If a welding robot's elbow runs past its range, this part on the elbow housing hits a rubber buffer on the lower arm and stops it. Distances are from the housing's machined face, outward.

- The aluminium housing has a socket, 24 mm H7 and 24 mm deep, with an M8 thread in the middle of its floor.
- The buffer sweeps past between 5 and 31 mm from the face. It may come from either side.
- At 31 mm the lower arm's own metal begins, and must not be touched.
- Peak force from the buffer: 8 kN sideways.
- It must not bend for good, and must come out with a hex key.
- Nothing may stand out that could cut the rubber.

Yearly need: 400.

The blow comes from both sides, so a round bush is right at any angle and is simply turned from C45 bar. It is 23.96 mm in diameter, a close fit in the socket, and 52 mm long. That puts 24 mm in the housing and 28 mm outside, which meets 23 mm of the buffer's height and stays 3 mm short of the lower arm.

The force acts about 16.5 mm from the face, so the bending moment there is 8 kN x 16.5 mm = 132 N m. With the 9 mm screw hole the section modulus is 1,320 mm³ and the stress 100 MPa, under a third of what plain C45 bears.

An M8 cap screw goes through the middle. Its head sits in a 14 mm counterbore, 10 mm deep, and ends 2 mm below the rim, so the rubber never meets it. The outer end has a 1 mm chamfer for the same reason; the inner end has 0.5 mm to enter the socket.

The part in build123d (millimetres):

```python
"""Stop bush. Its inner end, on the socket's floor, is z = 0; the housing's face is at z = 24, and outward is +z."""

import math
from typing import NamedTuple
from build123d import *

FIT = 0.04  # a spigot is this much under its bore
CLEAR = {3: 3.4, 4: 4.5, 5: 5.5, 6: 6.6, 8: 9, 10: 11, 12: 13.5, 16: 18}


class Round(NamedTuple):
    u: float
    v: float
    d: float


def point(axis, u, v, s):
    return {"X": (s, u, v), "Y": (u, s, v), "Z": (u, v, s)}[axis[-1]]


def sketch(shape, plane=Plane.XY):
    with BuildSketch() as drawn:
        if isinstance(shape, Round):
            with Locations((shape.u, shape.v)):
                Circle(shape.d / 2)
        else:
            with BuildLine():
                ends = []
                for before, corner, after in zip([shape[-1], *shape], shape, [*shape[1:], shape[0]]):
                    at, r = Vector(corner[:2]), corner[2] if len(corner) > 2 else 0
                    back, on = (Vector(before[:2]) - at).normalized(), (Vector(after[:2]) - at).normalized()
                    half = math.radians(back.get_angle(on)) / 2
                    ends.append((at + back * (r / math.tan(half)), at + on * (r / math.tan(half))))
                    if r:
                        ThreePointArc(ends[-1][0], at + (back + on).normalized() * (r / math.sin(half) - r), ends[-1][1])
                for (_, start), (end, _) in zip(ends, [*ends[1:], ends[0]]):
                    if (end - start).length > 1e-6:
                        Line(start, end)
            make_face()
    face = drawn.face()
    return plane * (face if face.normal_at().Z > 0 else -face)


def turned(axis, profile, centre=(0, 0), mode=Mode.ADD):
    """Revolves corners (radius, place on the axis) about the axis through centre."""
    along, out = Vector(point(axis, 0, 0, 1)), Vector(point(axis, 1, 0, 0))
    plane = Plane(point(axis, *centre, 0), x_dir=out, z_dir=out.cross(along))
    return revolve(sketch(profile, plane), Axis(plane.origin, along), mode=mode)


BUSH_D = 24
BUSH_SOCKET = 24
BUSH_L, BUSH_GRIP, BUSH_R = BUSH_SOCKET + 28, 42, (BUSH_D - FIT) / 2
BUSH_OUTSIDE = [(BUSH_R - 0.5, 0), (BUSH_R, 0.5), (BUSH_R, BUSH_L - 1), (BUSH_R - 1, BUSH_L)]
BUSH_INSIDE = [(CLEAR[8] / 2, 0), (CLEAR[8] / 2, BUSH_GRIP), (7, BUSH_GRIP), (7, BUSH_L - 0.4), (7.4, BUSH_L)]

with BuildPart() as bush:
    turned("Z", BUSH_OUTSIDE + BUSH_INSIDE[::-1])

result = bush.part
```
